When the drive of a tethered prosthesis goes slack, its 2.5 mm rope must not jump off the sheave that it passes under, and with two sheaves a foot that calls for 60 guards a year. From the sheave's centre, with the lever's tail running forward, the rims are 22.4 mm across and 7.6 mm wide, and the tail's flat underside lies 8 mm below, with two M2.5 threads 20.5 mm forward and 2.8 mm each side of the sheave's middle. The rope leaves upward in front and behind, and at the end of travel, with the stop's rubber buffer squeezed and the lever on its stop face, a flat heel pad comes within 12.3 mm of the centre, nearest in a direction 29° below the rearward line; the guard feels only the slack rope.

A rope cannot escape through a gap much smaller than itself, so a curved wall follows the rims 0.7 mm outside them, against a rope of 2.5 mm. It is 1.5 mm thick, since only a slack rope touches it, and 11 mm wide, to cover both rims.

The heel pad decides where the wall ends. Its outer radius is 13.4 mm, which would run 1.1 mm into the pad at the nearest point. It therefore stops 62° below the rearward line, where its corner is 12.3 - 13.4 × cos 33° = 1.1 mm clear.

In front the wall runs into a foot, 2.5 mm thick, that lies flat under the tail and takes both screws. Wall and foot are one piece of printed PA12, which is kind to the rope.

CAD program (OpenSCAD, mm):

```openscad
// Rope keeper. Shuts a slack rope into its sheave's groove; drawn about the sheave with the tail along -x.

$fn = 180;

TAIL_R = 8;
SHEAVE_RIM = 11.2;
KEEPER_GAP = 0.7;
KEEPER_T = 1.5;
KEEPER_W = 11;
KEEPER_END = 62;
KEEPER_FOOT = 2.5;
KEEPER_SCREW = [-20.5, 2.8];
CLEARANCE = 2.7;  // diameter, M2.5
SIDES = [-1, 1];
eps = 0.01;

inner = SHEAVE_RIM + KEEPER_GAP;
outer = inner + KEEPER_T;
end = KEEPER_SCREW[0] - 3.5;

// A point of a side view, turned about the origin with its rear going down.
function turned(point, angle) = [
    point[0] * cos(angle) + point[1] * sin(angle),
    point[1] * cos(angle) - point[0] * sin(angle)
];

module side_view() {
    intersection() {
        difference() {
            union() {
                circle(outer);
                polygon([
                    [end, -TAIL_R],
                    [end, -TAIL_R - KEEPER_FOOT],
                    [end + 7, -TAIL_R - KEEPER_FOOT],
                    [0, -outer],
                    [0, -TAIL_R]
                ]);
            }
            circle(inner);
        }
        polygon([
            [end, -TAIL_R],
            [0, -TAIL_R],
            [0, 0],
            turned([2 * outer, 0], KEEPER_END),
            [end, -2 * outer]
        ]);
    }
}

module keeper() {
    difference() {
        rotate([90, 0, 0])
            linear_extrude(KEEPER_W, center = true)
                side_view();
        for (s = SIDES)
            translate([KEEPER_SCREW[0], s * KEEPER_SCREW[1], -TAIL_R - KEEPER_FOOT - eps])
                cylinder(d = CLEARANCE, h = KEEPER_FOOT + 2 * eps);
    }
}

keeper();
```
